The cabinet has three equal drawers, one above the other; this is the face of each, so 30,000 are needed a year. The look is white and framed, like a classic panel.

From the lower left corner of its space, seen from the front:

- Space 257 wide and 181 high. It may lie flush with the right limit; other gaps are 2 to 4 mm.
- Two drawer sides, 15 mm thick, butt on its back at 19.4–34.4 and 216.6–231.6 across, height 26–136.
- The drawer's bottom, 4 mm thick, lies at height 36–40 and must be held along this edge too.
- A knob on an M4 x 25 countersunk screw, 10 mm of which must reach into the knob.
- Contents weigh 10 kg. A 25 kg child may hang on the open drawer.
- Bathroom damp, wet hands.

A child's 250 N goes into the two drawer sides, 125 N each. One 6 mm beech dowel per side carries that at 125 / 28.3 = 4.4 MPa, and a cam bolt above it clamps the joint. Both enter the back by 12 mm or less, so the face stays whole.

The front is 254 x 175 and 15 mm thick, MDF, routed and painted white. With that thickness the M4 screw reaches 10 mm into the knob, which sits in the middle.

A groove in the back, 4.5 wide and 6 deep, holds the drawer's bottom. It stops behind the drawer sides, so its ends never show.

The frame on the face is a shallow cove, 2 mm deep, centred 55 mm from the edges. At that distance it runs above the groove behind, and the two cuts never thin the same spot. Front edges have a 1.5 mm radius to hold paint.

The model, in OpenSCAD:

```openscad
/* Drawer front. The origin is the middle of its back; seen from the front, x runs to the left, y up and z into the cabinet. */

$fn = 96;

T = 15;
WIDTH = 768;
INNER = WIDTH - 2 * T;
GAP = 3;
FRONT_Z = 95;
FRONT_W = 254;
DOOR_H = 531;
COLUMN = FRONT_W + GAP;
DRAWERS = 3;
DRAWER_PITCH = (DOOR_H + GAP) / DRAWERS;
DRAWER_H = DRAWER_PITCH - GAP;
CORNER_R = 2;
EDGE_R = 1.5;
COVE_INSET = 55;
COVE_R = 8;
COVE_DEEP = 2;
DIVIDER_X = COLUMN / 2;
SLIDE_T = 10;
SLIDE_ROOM = SLIDE_T + 0.4; // a slide takes 10 to 10.5; with the boards' coats it gets the middle of that
BAY_LEFT = DIVIDER_X + T / 2;
BAY_RIGHT = INNER / 2;
BOX_X = (BAY_LEFT + BAY_RIGHT) / 2;
BOX_INNER = BAY_RIGHT - BAY_LEFT - 2 * (SLIDE_ROOM + T);
BOX_Z = 173;
BASE_Z = 128;
GROOVE_W = 4.5;
GROOVE_DEEP = 6;
BASE_GRIP = 5.5;
BASE_W = BOX_INNER + 2 * BASE_GRIP;
BORE_DEEP = 12;
BOLT_PILOT = 5;
DOWEL_D = 6;
DOWEL_IN_FACE = 10;
SYSTEM = 32;
CLEAR_HOLE = 4.5;
KNOB_SCREW_HEAD = 9;

DRAWER_Z = FRONT_Z + DRAWER_H / 2;
GROOVE_Z = BASE_Z + GROOVE_W / 2;

length = FRONT_W;
width = DRAWER_H;
thick = T;
// the drawer box's middle on the front
box_x = COLUMN - BOX_X;
box_y = BOX_Z - DRAWER_Z;
sides = [for (s = [-1, 1]) box_x + s * (BOX_INNER + T) / 2];

eps = 0.01;

// upright corner, rounded at its lower edge
module corner() {
    rotate_extrude()
        polygon(concat(
            [[0, 0], [0, -thick]],
            [for (t = [-90 : 3.75 : 0])
                [CORNER_R - EDGE_R + EDGE_R * cos(t), -thick + EDGE_R + EDGE_R * sin(t)]],
            [[CORNER_R, 0]]
        ));
}

module panel() {
    hull()
        for (x = [-1, 1], y = [-1, 1])
            translate([x * (length / 2 - CORNER_R), y * (width / 2 - CORNER_R), 0])
                corner();
}

// blind hole down from the back
module bore(d, deep) {
    translate([0, 0, -deep])
        cylinder(d = d, h = deep + eps);
}

module groove() {
    hull()
        for (s = [-1, 1])
            translate([s * (BASE_W + GROOVE_W) / 2, 0, 0])
                bore(GROOVE_W, GROOVE_DEEP);
}

module knob_screw() {
    translate([0, 0, -thick - eps])
        cylinder(d = CLEAR_HOLE, h = thick + 2 * eps);
    translate([0, 0, -KNOB_SCREW_HEAD / 2])
        cylinder(r1 = 0, r2 = KNOB_SCREW_HEAD / 2 + eps, h = KNOB_SCREW_HEAD / 2 + eps);
}

module cove() {
    a = length / 2 - COVE_INSET;
    b = width / 2 - COVE_INSET;
    z = COVE_DEEP - COVE_R - thick;
    path = [[a, b, z], [a, -b, z], [-a, -b, z], [-a, b, z]];
    for (i = [0 : 3])
        hull() {
            translate(path[i]) sphere(COVE_R);
            translate(path[(i + 1) % 4]) sphere(COVE_R);
        }
}

difference() {
    panel();

    // for the drawer's bottom
    translate([box_x, GROOVE_Z - DRAWER_Z, 0])
        groove();

    // bolt pilots, dowel holes and knob screw
    for (x = sides) {
        translate([x, box_y + SYSTEM, 0])
            bore(BOLT_PILOT, BORE_DEEP);
        translate([x, box_y - SYSTEM, 0])
            bore(DOWEL_D, DOWEL_IN_FACE + 1);
    }
    knob_screw();

    // cove around the knob
    cove();
}
```
